A copper contact collects 200 A from a ring under a turning welding table. It needs a guide that insulates it from the steel deck it is mounted in.

Measure down from the deck's top. The deck is 6 mm thick with a 28.4 mm hole, and has M4 threads 19 mm to either side of the hole's centre. The contact has a head 20 mm across, whose underside is at 4 mm, and a 10 mm stem. A spring, 18 mm outside and 19 mm long as fitted, pushes the head up with 70 N and needs a seat at 23 mm. A nut on the stem starts at 32 mm and must be free to rise 5 mm as the contact wears.

A steel block stands under the deck, 26 mm from the hole's centre. Expect warmth, grease and dust. 200 a year.

Phenolic laminate insulates, stands the warmth of a current contact and machines cleanly, so the guide is turned from rod and needs no mould.

A 20.2 mm bore guides the head and a 10.2 mm bore the stem, each with 0.2 mm of play so that the contact follows its ring. The step between them is the spring's seat, at 26 mm. Its floor is 4 mm thick and ends at 30 mm, which leaves exactly the 5 mm that the nut needs from its place at 35 mm.

Seat, floor and nut lie 3 mm lower than the brief has them, because a head whose underside starts at 4 mm leaves the guide before those 5 mm are used up: it ends 1 mm above the deck's top, and it leaves the straight bore, below the chamfer, after 3.5 mm of wear. Only the floor then holds the stem, and the contact can tip and catch on the rim. So the contact's designer is asked for a head 3 mm thicker on its underside, 9 mm in place of 6. The stem keeps its length below the head, so the contact grows from 49 to 52 mm and takes the nut down with it. The head's underside then starts at 7 mm, and the worn head still reaches 7 - 5 = 2 mm into the guide. Guide and contact must change together: with the thinner head, this floor leaves the nut only 2 mm.

The body is 28 mm across, with a wall of 3.9 mm. It runs up through the deck to its top face, so no steel edge faces the contact.

A flange of 48 mm, 6 mm thick, takes two M4 screws from below and carries the spring's reaction to the deck. It stays 2 mm clear of the steel block.

The part in build123d (millimetres):

```python
"""Shoe bush: the guide of the contact, which is called the shoe here. Z points up along the hole's axis, and the deck's top is at z = -11."""

from build123d import *

EDGE = 0.5  # lead-in chamfer
CLEAR = {4: 4.5, 5: 5.5, 6: 6.6, 8: 9}
DECK_TOP, DECK_T = -11, 6
GEAR_FOOT = -5
RING_T = 4
SHOE_D = 20
SHOE_H = 9  # the head: worn by 5, it still reaches 2 into the guide
SHOE_STEM = 10
SHOE_L = 52
SPRING_FITTED = 19
BUSH_D, BUSH_FLOOR, BUSH_FLANGE, BUSH_FLANGE_T, BUSH_PCD, BUSH_PLAY = 28, 4, 48, 6, 38, 0.2


def stepped(start, *steps, edge=EDGE, bore=False):
    """Points (r, z) of a stepped shaft or bore; a step is (diameter, where it ends). Its outer corners are chamfered."""
    side, points = -1 if bore else 1, []
    for k, (d, end) in enumerate(steps):
        for z, way, other in ((steps[k - 1][1] if k else start, 1, k - 1), (end, -1, k + 1)):
            drop = side * (d - steps[other][0]) / 2 if 0 <= other < len(steps) else 2 * edge
            c = round(max(0, min(edge, 0.5 * drop)), 1)
            points += [(d / 2 - side * c, z), (d / 2, z + way * c)][::way] if c else [(d / 2, z)]
    return points


DECK_FOOT = DECK_TOP - DECK_T
SHOE_TOP = GEAR_FOOT - RING_T
SPRING_SEAT = SHOE_TOP - SHOE_H - SPRING_FITTED
BUSH_OUTSIDE = stepped(SPRING_SEAT - BUSH_FLOOR, (BUSH_D, DECK_FOOT - BUSH_FLANGE_T), (BUSH_FLANGE, DECK_FOOT), (BUSH_D, DECK_TOP))
BUSH_INSIDE = stepped(SPRING_SEAT - BUSH_FLOOR, (SHOE_STEM + BUSH_PLAY, SPRING_SEAT), (SHOE_D + BUSH_PLAY, DECK_TOP), bore=True)


def half_section(outside, inside=None):
    """The section to revolve about Z, between an outline and its bore."""
    with BuildSketch(Plane.XZ) as section:
        Polygon(*outside, *(inside or [(0, outside[0][1]), (0, outside[-1][1])])[::-1], align=None)
    return section.sketch


with BuildPart() as bush:
    revolve(half_section(BUSH_OUTSIDE, BUSH_INSIDE), Axis.Z)
    with PolarLocations(BUSH_PCD / 2, 2):
        Hole(CLEAR[4] / 2, 2 * SHOE_L)

result = bush.part
```
